A sprung pin inside a ladder's rung locks the next tube of the stile. Distances run along its axis from the tip, with the tip resting on the unlocked tube.

- It slides in 10.4 mm holes: through an aluminium tube wall and a plastic sleeve from 0.8 to 6.2 mm, and through a plastic wall from 52 to 55 mm.
- To lock, it moves 4.5 mm forward into an 11.5 mm hole, and must stop there. To release, it moves 3.5 mm back from rest.
- Locked, it carries 1,210 N across its axis, passed between two aluminium tubes 0.8 mm apart.
- A spring, 11 mm inside and 13 outside, stands on the wall at 52 mm and must push on the pin at 34 mm, with up to 13 N.
- A 6.8 mm stem from the rung's front crosses it at 28 mm and must always find its hole.
- Two ribs, 11 mm apart, run from 55 to 67 mm, in front of and behind the axis.
- Damp gets in. 700,000 a year.

Shear between two metal walls calls for steel. At 10 mm in diameter the stress is only 1,210/78.5 = 15 MPa, and the pin has 0.4 mm of play in its guides. At 700,000 a year it is cold headed from C10C wire and zinc plated against damp.

The head is the forward stop. The shank is 59.5 mm long, so the head is 4.5 mm from the wall at rest and meets it as the pin locks. The 15 mm head is trimmed to two flats 10.5 mm apart. These run between the ribs and keep the pin from turning, so the 7 mm cross hole always faces the front.

A groove 8 mm in diameter, 33 mm from the tip, takes a bought DIN 6799 clip. Its far face gives the spring its seat at 34 mm. The shank keeps one diameter under the head, so it passes both guides from the rear. A 1 mm chamfer leads the tip into the lock hole.

The model, in OpenSCAD:

```openscad
// Lock pin. Along z from its tip

$fn = 96;

TUBE_D = [60, 56, 52, 48, 44, 40, 36, 32];
NECK = 9;
TENON_L = 44;
PIN_D = 10;
PIN_CHAMFER = 1;
PIN_TIP = -NECK - (TUBE_D[0] - TUBE_D[1]) / 2;
LOCK = 4.5;
PIN_L = TENON_L + LOCK - PIN_TIP;  // under its head, which meets the plastic wall at 55 mm as the pin snaps in
HEAD_D = 15;
HEAD_AF = 10.5;
HEAD_H = 3;
STEM_AT = 17;
STEM_HOLE = 7;
CLIP_AT = 22;
CLIP_GROOVE = 8;
CLIP_T = 1;
eps = 0.01;

module head() {
    translate([0, 0, PIN_L])
        linear_extrude(HEAD_H)
            intersection() {
                circle(d = HEAD_D);
                square([2 * HEAD_D, HEAD_AF], center = true);
            }
}

module clip_groove() {
    translate([0, 0, CLIP_AT - PIN_TIP])
        linear_extrude(CLIP_T + 0.05)
            difference() {
                circle(r = PIN_D);
                circle(d = CLIP_GROOVE);
            }
}

module stem_hole() {
    translate([0, 0, STEM_AT - PIN_TIP])
        rotate([90, 0, 0])
            cylinder(d = STEM_HOLE, h = 2 * PIN_D, center = true);
}

module shank() {
    rotate_extrude()
        polygon([
            [0, 0],
            [PIN_D / 2 - PIN_CHAMFER, 0],
            [PIN_D / 2, PIN_CHAMFER],
            [PIN_D / 2, PIN_L + eps],
            [0, PIN_L + eps]
        ]);
}

module pin() {
    difference() {
        union() {
            shank();
            head();
        }
        clip_groove();
        stem_hole();
    }
}

pin();
```
